On the front of an air slide, this plate carries the tool and ties a piston rod to a slide bar above it; 1,200 are needed a year. Heights are from the rod's axis at the plate's inner face: the 4.76 mm rod is held by an M2.5 screw; the bar's end spans 15.2 to 27.3 mm, 12.4 mm wide above 23.6 mm and at most 9.8 mm below, with M3 screws at 17.7 and 23.6 mm and two 2 mm dowels at 25.3 mm, 8.4 mm apart, standing out 3.5 mm; a stop screw behind the plate needs a key at 12.7 mm. The tool has four #8-32 screws at 0.4 and 19.4 mm, 18.3 mm apart, and two 3/32 inch dowels midway. The rod pushes with 196 N, the tool adds 3.4 N m of roll and 2.3 N m of pitch or yaw, and the machine's surface lies 13.1 mm below the axis.

The tool needs a flat face, so every screw head must lie below it. That sets the thickness: a slot 3.1 mm deep for the two M3 heads, 2.45 mm of metal under them and a 0.8 mm pocket for the bar make 6.35 mm. The screws' centres are only 5.9 mm apart, so one slot serves both heads.

The plate is milled from 6061-T6 flat bar in two set-ups and hard anodised. The pocket has 0.15 mm of play and does not locate the bar; the dowels do. Their holes are 2.03 mm, a slip fit, so the plate comes off for repairs and returns to its place. These holes and those for the tool's dowels are plugged while the plate is anodised: a coat of 25 µm would close them by 0.025 mm, and their play can be as little as 0.02 mm on the bar's dowels and 0.01 mm on the tool's.

The rod must not be pulled sideways. Its seat is 5.2 mm across and its screw hole 2.9 mm, so it settles on its own centre before the screw is tightened. A 2.5 mm hole lets the key through to the stop screw. The lower edge stays 1.3 mm clear of the machine's surface.

The part in build123d (millimetres):

```python
"""Tool plate. Origin: where the rod's axis meets the inner face."""

from build123d import *

UNC_8 = (4.17, 0.794)
DOWEL_D = 2.4  # slip fit for a 3/32 inch dowel
EDGE = 0.25  # edge break
LEAD_IN = 0.3
BODY_H = 36.5
BORE_Y = 13.1
CHANNEL_Y = 28
STOP_Y = 25.8
BAR_W = 12.4
TOP_Y = 40.4
BAR_SCREW_Y = (30.8, 36.7)
PLATE_DOWEL_L = 8
PLATE_DOWEL_IN = 4.5
PLATE_DOWEL_SLIP_D = 2.03  # H7 in the plate, which slips on and off both dowels
PLATE_DOWEL_Y, PLATE_DOWEL_SPAN, PLATE_DOWEL_ROOM = 38.4, 8.4, 0.3
PLATE_T, PLATE_W, PLATE_Y, PLATE_CORNER = 6.35, 26.4, 1.3, 0.7
POCKET_DEPTH, POCKET_PLAY, POCKET_R = 0.8, 0.15, 2  # anodising takes a third of the play
TOOL_HOLES_Y, TOOL_PITCH_Y, TOOL_PITCH_Z = 23, 19.05, 18.3  # for #8-32 UNC screws
TOOL_CBORE_D = 6.6
TOOL_CBORE_DEPTH = 2
ACCESS_D = 2.5  # for the key of the front stop screw
ROD_SEAT_D, ROD_SEAT_DEPTH = 5.2, 0.5  # lets the rod find its own centre
CBORE_DEPTH = 3.3
M3_CLEAR_D = 3.2
M2_5_CLEAR_D = 2.9
M2_5_CBORE_D = 5.2
BAR_CBORE_W, BAR_CBORE_DEPTH = 5.8, 3.1  # one slot for the heads of both bar screws
PLATE_DOWELS = [(PLATE_DOWEL_Y, k * PLATE_DOWEL_SPAN / 2) for k in (-1, 1)]  # y, z
PLATE_DOWEL_DEPTH = PLATE_DOWEL_L - PLATE_DOWEL_IN + PLATE_DOWEL_ROOM
TOOL_HOLES = [(TOOL_HOLES_Y - BORE_Y + i * TOOL_PITCH_Y / 2, k * TOOL_PITCH_Z / 2) for i in (-1, 1) for k in (-1, 1)]  # y, z
TOOL_DOWELS = [(TOOL_HOLES_Y - BORE_Y, k * TOOL_PITCH_Z / 2) for k in (-1, 1)]
POCKET_Y = CHANNEL_Y - POCKET_R / 2 - BORE_Y


def face_at(origin, normal):
    """A working plane on a face, its normal pointing out of the metal."""
    return Plane(origin=origin, z_dir=normal)


def dowel_hole(depth, d=DOWEL_D):
    CounterSinkHole(d / 2, d / 2 + 0.1, depth, 90)
    Hole(d / 2 - 0.1, depth + 0.5)


with BuildPart() as plate:
    with Locations((0, PLATE_Y - BORE_Y, 0)):
        Box(PLATE_T, TOP_Y - PLATE_Y, PLATE_W, align=(Align.MAX, Align.MIN, Align.CENTER))
    chamfer(plate.edges().filter_by(Axis.X), PLATE_CORNER)
    chamfer(plate.edges().filter_by(Plane.YZ), EDGE)

    # Pocket for the slide bar, open at the top, and the two dowels that locate the plate on it
    with BuildSketch(Plane.YZ):
        with Locations((POCKET_Y, 0)):
            RectangleRounded(BODY_H, BAR_W + POCKET_PLAY, POCKET_R, align=(Align.MIN, Align.CENTER))
    extrude(amount=-POCKET_DEPTH, mode=Mode.SUBTRACT)
    with Locations(*[face_at((-POCKET_DEPTH, y - BORE_Y, z), (1, 0, 0)) for y, z in PLATE_DOWELS]):
        dowel_hole(PLATE_DOWEL_DEPTH, PLATE_DOWEL_SLIP_D)

    # Inner face
    with Locations(face_at((0, 0, 0), (1, 0, 0))):
        Hole(ROD_SEAT_D / 2, ROD_SEAT_DEPTH)
        Cone(ROD_SEAT_D / 2, ROD_SEAT_D / 2 + LEAD_IN, LEAD_IN, align=(Align.CENTER, Align.CENTER, Align.MAX), mode=Mode.SUBTRACT)
    with Locations(*[face_at((0, y, z), (1, 0, 0)) for y, z in TOOL_HOLES]):
        CounterBoreHole(UNC_8[0] / 2, TOOL_CBORE_D / 2, TOOL_CBORE_DEPTH, PLATE_T)
    with Locations(*[face_at((0, y, z), (1, 0, 0)) for y, z in TOOL_DOWELS]):
        Hole(DOWEL_D / 2, PLATE_T)
    with Locations(face_at((0, STOP_Y - BORE_Y, 0), (1, 0, 0))):
        Hole(ACCESS_D / 2, PLATE_T)

    # Tool face: the screws lie below it
    with Locations(face_at((-PLATE_T, 0, 0), (-1, 0, 0))):
        CounterBoreHole(M2_5_CLEAR_D / 2, M2_5_CBORE_D / 2, CBORE_DEPTH, PLATE_T)
    with BuildSketch(Plane.YZ.offset(-PLATE_T)):
        with Locations((sum(BAR_SCREW_Y) / 2 - BORE_Y, 0)):
            SlotCenterToCenter(BAR_SCREW_Y[1] - BAR_SCREW_Y[0], BAR_CBORE_W)
    extrude(amount=BAR_CBORE_DEPTH, mode=Mode.SUBTRACT)
    with Locations(*[face_at((-PLATE_T, y - BORE_Y, 0), (-1, 0, 0)) for y in BAR_SCREW_Y]):
        Hole(M3_CLEAR_D / 2, PLATE_T)
    with Locations(*[face_at((-PLATE_T, y, z), (-1, 0, 0)) for y, z in TOOL_HOLES]):
        CounterSinkHole(UNC_8[0] / 2, UNC_8[0] / 2 + 0.2, 1, 90)

result = plate.part
```
